A mast on the gantry's right truck holds up the supply lines. I need the piece that joins it to the truck.

The origin is the mast's axis on the truck's top plate. The mast is a 140 x 200 rectangular tube, 200 along the track, with 5 mm walls. The truck's plate is 25 thick and has four M16 threads at ±120 in both directions. It is 320 wide across the track.

At hard braking the mast pulls over with 800 Nm along the track. Its side arm adds a steady 500 Nm across. The mast must come off for transport, with a spanner and from above. 30 of these a year.

A welded base plate with four bolts meets this. I laser-cut it from 20 mm S235, 300 x 300 with 15 corner radii, so it stays inside the truck's 320 and leaves 30 from each bolt to the edge. The holes are 17.5.

The bolts are 240 apart. The worst one takes 800 / 0.24 / 2 + 500 / 0.24 / 2 = 2.7 kN, little for an M16. The plate bends between bolt and tube: 2.7 kN x 50 on a strip 150 wide and 20 thick gives 14 MPa. Stress would allow less, but the thickness keeps the foot stiff and flat after welding.

From the tube's corner to a bolt's centre is 54, so a spanner fits.

The part in CadQuery (millimetres):

```python
"""Mast foot."""

import cadquery as cq

CLEAR = {4: 4.5, 5: 5.5, 6: 6.6, 8: 9, 10: 11, 12: 13.5, 16: 17.5, 20: 22}
EDGE_BREAK = 0.3  # on cut edges that a hand meets; pieces too large to tumble are dressed by hand before they are coated

MAST_FOOT = (300, 20)
MAST_BOLTS = [(u, v) for u in (-120, 120) for v in (-120, 120)]


def break_edges(part, size):
    """A size of 0 leaves the piece as it comes from the machine."""
    return part.faces("<Z or >Z").edges().chamfer(size) if size else part


edge_break = EDGE_BREAK

plate = (
    cq.Workplane("XY")
    .box(MAST_FOOT[0], MAST_FOOT[0], MAST_FOOT[1], centered=(True, True, False))
    .edges("|Z")
    .fillet(15)
)

result = (
    break_edges(plate, edge_break)
    .faces(">Z")
    .workplane(origin=(0, 0, MAST_FOOT[1]))
    .pushPoints(MAST_BOLTS)
    .hole(CLEAR[16])
)
```
